We fit the gate of a slit valve by hand from inside the vacuum chamber. Two tongues slide into sleeves on the rods, and something must hold the gate there until the clamp screws are tight. That is the clip's job, one per sleeve. The gate weighs about 0.4 kg, and should click in and pull off without tools.

Datum: the sleeve's flat end face, 19 mm across, with a socket of 11.06 × 15.5 mm in it. The clip is fixed to this face.

The gate's tongue, 11 mm thick and 10 mm wide, passes through the clip and must be free to shift 0.4 mm sideways. The gate's rear edge, also 11 mm thick, starts 3 mm from the datum. Its two broad faces each have a groove 22 mm long, 2 mm wide and 0.25 mm deep, centred 6.65 mm from the datum.

The pocket round it is 32 mm thick. Vacuum 1e-8 mbar, traces of WF6 and NF3. Make 800 a year.

Two sprung legs that pinch the gate from both faces hold it without pushing it to one side. The clip is therefore a U, laser-cut from 0.3 mm strip of 301 spring steel and formed. It is 18 mm wide, which fits the 22 mm grooves with room for the gate's sideways shift.

The flat web is laser-welded to the sleeve's end face, so no fastener can come loose in the vacuum. Its window is 11.6 mm square: the tongue has 0.3 mm above and below, and 0.8 mm on each side.

Each leg bends inward to a rounded waist and then outward again. When free, the waists are about 10.1 mm apart. The groove floors are 10.5 mm apart, so each leg stays pressed by about 0.2 mm. The tips flare to about 14 mm and guide the 11 mm gate in; the rounded waists let it pull out again. The inner bend radius is 1.2 mm, four times the strip's thickness.

CAD program (CadQuery, mm):

```python
"""Gate clip. x = 0 is the middle of the web's thickness; the sleeve's end face is at x = 0.15, and the legs point to -x."""

import math

import cadquery as cq

CLIP_T, CLIP_W, CLIP_R, CLIP_WINDOW = 0.3, 18, 1.2, 11.6
CLIP_LEG = [(0, 9), (-6.5, 5), (-11, 7.1)]


def both_halves(half):
    return half + [(x, -y) for x, y in reversed(half)]


def offset_line(points, distance):
    """Open polyline moved sideways, with mitred corners and square ends."""
    normals = []
    for (x0, y0), (x1, y1) in zip(points, points[1:]):
        length = math.hypot(x1 - x0, y1 - y0)
        normals.append(((y0 - y1) / length, (x1 - x0) / length))
    moved = []
    for (x, y), (ax, ay), (bx, by) in zip(
        points, normals[:1] + normals, normals + normals[-1:]
    ):
        scale = distance / (1 + ax * bx + ay * by)
        moved.append((x + scale * (ax + bx), y + scale * (ay + by)))
    return moved


centreline = both_halves(CLIP_LEG[::-1])
outline = offset_line(centreline, CLIP_T / 2) + offset_line(centreline, -CLIP_T / 2)[::-1]
bend_x, bend_z = CLIP_LEG[1]

clip = cq.Workplane("XZ").polyline(outline).close().extrude(CLIP_W / 2, both=True)

# inside of the four bends
clip = (
    clip.edges("|Y")
    .filter(lambda e: bend_x - 1 < e.Center().x < 0 and abs(e.Center().z) > bend_z)
    .fillet(CLIP_R)
)
# outside of the four bends
clip = (
    clip.edges("|Y")
    .filter(lambda e: e.Center().x > 0 or abs(e.Center().z) < bend_z)
    .fillet(CLIP_R + CLIP_T)
)

result = clip.cut(cq.Workplane("XY").box(2 * CLIP_T, CLIP_WINDOW, CLIP_WINDOW))
```
